The cable compartment of a roadside transformer is covered by a hood that swings up and back. We need its roof and two sides, 1,200 a year.

Measure from the tank's base, its centre, and forward from its front plate. The plate is 760 mm wide and 910 high, with 50 mm shoulders that the hood should continue. Below, the sides rest on a sill 760 mm wide and 125 high, whose upper edges have a 5 mm radius. The hood's flat front panel fits inside this part, with its outer face at 480.

Two hinge leaves sit on the roof's rear edge at x = ±207; the hinge axis is at height 919, above the plate. The hinge pins end in 8 mm hooks that dip through the roof at x = ±239, up to 10 mm forward. With the hood shut, nobody may be able to draw the pins.

One person opens it with at most 200 N at a handle 0.90 m from the axis. The hood's other pieces take about 95 N of that. It stands outdoors within public reach.

The opening force decides the sheet. In 2 mm S235 this piece weighs 17 kg, with its centre of mass 0.37 m from the hinge. It adds 17 x 9.81 x 0.37 / 0.90 = 69 N to the other 95 N, 164 N in all. In 3 mm it would add 103 N, and the total of 198 N would leave 2 N for friction in the hinges.

Roof and sides are one laser-cut sheet, formed over two 50 mm shoulders, so there is no seam on top to let rain in. The roof lies at 911.5 mm, just above the plate's top. The sheet starts 3 mm in front of the plate and ends flush with the front panel.

The sides reach down to 124 mm, where their inner edges rest on the sill's rounded shoulders.

Two notches in the rear edge, 16 mm wide and 14 mm deep, let the pins' hooks through. Their sides leave a hook at most 4 mm each way, so a pin can be drawn only when the hood is up. The lower rear corners have a 10 mm radius.

CAD program (FreeCAD, mm):

```python
"""Hood wrapper."""

import math

import FreeCAD as App
import Part
from FreeCAD import Vector

WIDTH = 760
SHOULDER_R = 50
HOOD_T = 2
SILL_H = 125
HOOD_D, HOOD_GAP, HOOD_TOP, HOOD_FOOT = 480, 3, 911.5, SILL_H - 1  # shut, its sides rest on the sill's round shoulders
HOOD_TIP_R = 10  # the rear lower corners of its sides
HINGE_X = 188
PIN_HOOK = 51
HOOK_NOTCH_W = 16
HOOK_NOTCH_L = 14


def arch(inset, bottom, top, y):
    """The enclosure's front outline with its round shoulders, drawn in by inset."""
    x = WIDTH / 2 - inset
    z = top - inset
    r = SHOULDER_R - inset
    k = r * (1 - math.sqrt(0.5))  # from the square corner to the middle of the arc
    outline = [
        Part.LineSegment(Vector(-x, y, bottom), Vector(x, y, bottom)),
        Part.LineSegment(Vector(x, y, bottom), Vector(x, y, z - r)),
        Part.Arc(Vector(x, y, z - r), Vector(x - k, y, z - k), Vector(x - r, y, z)),
        Part.LineSegment(Vector(x - r, y, z), Vector(r - x, y, z)),
        Part.Arc(Vector(r - x, y, z), Vector(k - x, y, z - k), Vector(-x, y, z - r)),
        Part.LineSegment(Vector(-x, y, z - r), Vector(-x, y, bottom)),
    ]
    return Part.Face(Part.Wire([s.toShape() for s in outline]))


def hook_notch(x):
    """A round-ended notch in the rear edge of the hood's top."""
    r = HOOK_NOTCH_W / 2
    rear = -HOOD_GAP + 1  # runs out past the edge
    y = -HOOD_GAP - HOOK_NOTCH_L + r
    z = HOOD_TOP
    outline = [
        Part.Arc(Vector(x - r, y, z), Vector(x, y - r, z), Vector(x + r, y, z)),
        Part.LineSegment(Vector(x + r, y, z), Vector(x + r, rear, z)),
        Part.LineSegment(Vector(x + r, rear, z), Vector(x - r, rear, z)),
        Part.LineSegment(Vector(x - r, rear, z), Vector(x - r, y, z)),
    ]
    face = Part.Face(Part.Wire([s.toShape() for s in outline]))
    return face.extrude(Vector(0, 0, -HOOD_T))


SIDES = (-1, 1)

depth = Vector(0, HOOD_GAP - HOOD_D, 0)
outer = arch(0, HOOD_FOOT, HOOD_TOP, -HOOD_GAP).extrude(depth)
inner = arch(HOOD_T, HOOD_FOOT, HOOD_TOP, -HOOD_GAP).extrude(depth)
wrapper = outer.cut(inner)

tips = [
    e for e in wrapper.Edges
    if abs(e.CenterOfMass.z - HOOD_FOOT) < 0.01 and abs(e.CenterOfMass.y + HOOD_GAP) < 0.01
]
wrapper = wrapper.makeFillet(HOOD_TIP_R, tips)

for side in SIDES:
    wrapper = wrapper.cut(hook_notch(side * (HINGE_X + PIN_HOOK)))

result = wrapper
Part.show(result)
```
